At the tip of a belt-driven arm, a pulley turns the belt back. We need the part that carries this pulley and sets the belt's tension, adjustable 1.5 mm each way from the arm's tip with its cap off.

Datum: the pulley's axis where it meets a flat seat inside the arm; x out from the seat, y toward the drive, z up. The pulley is 21 mm across its flanges; its hub has a 3 mm bore and spans x 17.8 to 26.8. The seat has a 6.4 mm hole at the datum with a sliding M3 nut behind it. A rail on the seat, 12 wide and 8 high, ends at y 15.5. A ridge 2 high runs along the seat from z -8 to -6. The arm's side is open over z ±11.5, between lips that start at x 26.5. A cap closes the arm at y -15.5.

The arm's slider stops at y 17.5 and should meet a rubber bumper there, 5 mm high, at x 14.5. In a stall the belt pulls 102 N toward the drive. Yearly need: 400.

The rail's end is the one solid thing to push against, so the tension screw bears on it. An M3 thread runs lengthwise at x 4, z 4.3, with its front 16 mm bored clear for the key. The axle screw then clamps hub, block and seat to the sliding nut and locks the setting.

The block is milled from 6061-T6, 26.5 mm long, and ends at y 12.5 to place the bumper. It is C-shaped: a 2 mm web at the front leads round the pulley to a 2.3 mm cheek. The cheek is 22.6 mm high and runs in the 23 mm opening, which keeps the block from turning while it is adjusted. A 6.4 mm hole in it admits the axle screw.

A relief clears the arm's ridge by 0.3 mm, so the block lies flat on the seat. The thinnest place is the 0.9 mm wall between the tension screw's bore and the axle's hole.

The model, in build123d:

```python
"""Idler block. The belt's tensioner. A set screw against the rail's end pushes it forward; the idler's axle, reached through the cheek, then locks it.

The brief's datum lies here at x -9, y -247.5, z 0; the axes point the same ways.
"""

from build123d import *

ADD, CUT = Mode.ADD, Mode.SUBTRACT
RIGHT = (1, 0, 0)
LEFT = (-1, 0, 0)
BACK = (0, 1, 0)
STANDING = (Align.CENTER, Align.CENTER, Align.MIN)
CLEAR = {2.5: 2.9, 3: 3.4, 4: 4.5, 5: 5.5, 6: 6.6}
DATUM_H = 2
GUIDES = {9: (9, 6.5, 20, 3.5, 10, 20, 32, 15, 10), 12: (12, 8, 25, 4.5, 13, 27, 45.4, 20, 20), 15: (15, 10, 40, 4.5, 16, 32, 58.8, 25, 25)}
Y_MOTOR_Y = 185
ARM_TIP = -263
ARM_SLOT_HALF = 11.5
RAIL_SEAT_X = -9
BELT_PITCH = 5
BELT_TEETH = 185
WHEEL_TEETH = 12
IDLER_Y = Y_MOTOR_Y - (BELT_TEETH - WHEEL_TEETH) * BELT_PITCH / 2
IDLER_SEAT_X, CHEEK_X, CHEEK_END, IDLER_BLOCK_END = 8.8, (18.2, 20.5), -243, -235
BELT_TAKE_UP = 1.5
TENSION_AT = (-5, 4.3)
IDLER_FRONT = ARM_TIP + BELT_TAKE_UP


def axis(at, way, across=None):
    """A place whose +z points along way."""
    return Location(Plane(origin=at, z_dir=way, x_dir=across or (BACK if abs(way[0]) > 0.9 else RIGHT)))


def outline(corners, mode=ADD):
    """A closed outline in the open sketch; a corner's third number is its radius."""
    with BuildSketch() as shape:
        Polygon(*[c[:2] for c in corners], align=None)
        for corner in corners:
            if len(corner) > 2:
                fillet(shape.vertices().sort_by_distance((*corner[:2], 0))[0], corner[2])
    add(shape.sketch, mode=mode)


def rectangle(u, v, r=0):
    return [(a, b, r) if r else (a, b) for a, b in ((u[0], v[0]), (u[1], v[0]), (u[1], v[1]), (u[0], v[1]))]


def prism(plane, corners, length, mode=ADD):
    with BuildSketch(plane) as section:
        outline(corners)
    extrude(section.sketch, length, dir=plane.z_dir, mode=mode)


def block(x, y, z, mode=ADD):
    prism(Plane.XY.offset(z[0]), rectangle(x, y), z[1] - z[0], mode)


def holes(points, way, d, depth, sink=0, bore=None):
    """Holes from points along way, with a 90 degree mouth of diameter sink, or a counterbore (diameter, depth)."""
    with Locations(*[axis(p, way) for p in points]):
        Cylinder(d / 2, depth, align=STANDING, mode=CUT)
        if sink:
            Cone(sink / 2, d / 2, (sink - d) / 2, align=STANDING, mode=CUT)
        if bore:
            Cylinder(bore[0] / 2, bore[1], align=STANDING, mode=CUT)


half, web = ARM_SLOT_HALF - 0.2, IDLER_FRONT + 2
with BuildPart() as body:
    prism(Plane.XY.offset(-half), [(RAIL_SEAT_X, IDLER_FRONT), (CHEEK_X[1], IDLER_FRONT), (CHEEK_X[1], CHEEK_END), (CHEEK_X[0], CHEEK_END), (CHEEK_X[0], web, 2.7),
                                   (IDLER_SEAT_X, web, 2.7), (IDLER_SEAT_X, IDLER_BLOCK_END), (RAIL_SEAT_X, IDLER_BLOCK_END)], 2 * half)
    block((RAIL_SEAT_X, RAIL_SEAT_X + DATUM_H + 0.3), (IDLER_FRONT, IDLER_BLOCK_END), (-half, 0.2 - GUIDES[12][0] / 2), CUT)
    holes([(CHEEK_X[1], IDLER_Y, 0)], LEFT, 6.4, CHEEK_X[1] - CHEEK_X[0])
    holes([(IDLER_SEAT_X, IDLER_Y, 0)], LEFT, CLEAR[3], IDLER_SEAT_X - RAIL_SEAT_X)
    holes([(TENSION_AT[0], IDLER_FRONT, TENSION_AT[1])], BACK, 3, IDLER_BLOCK_END - IDLER_FRONT, bore=(CLEAR[3], 16))

result = body.part
```
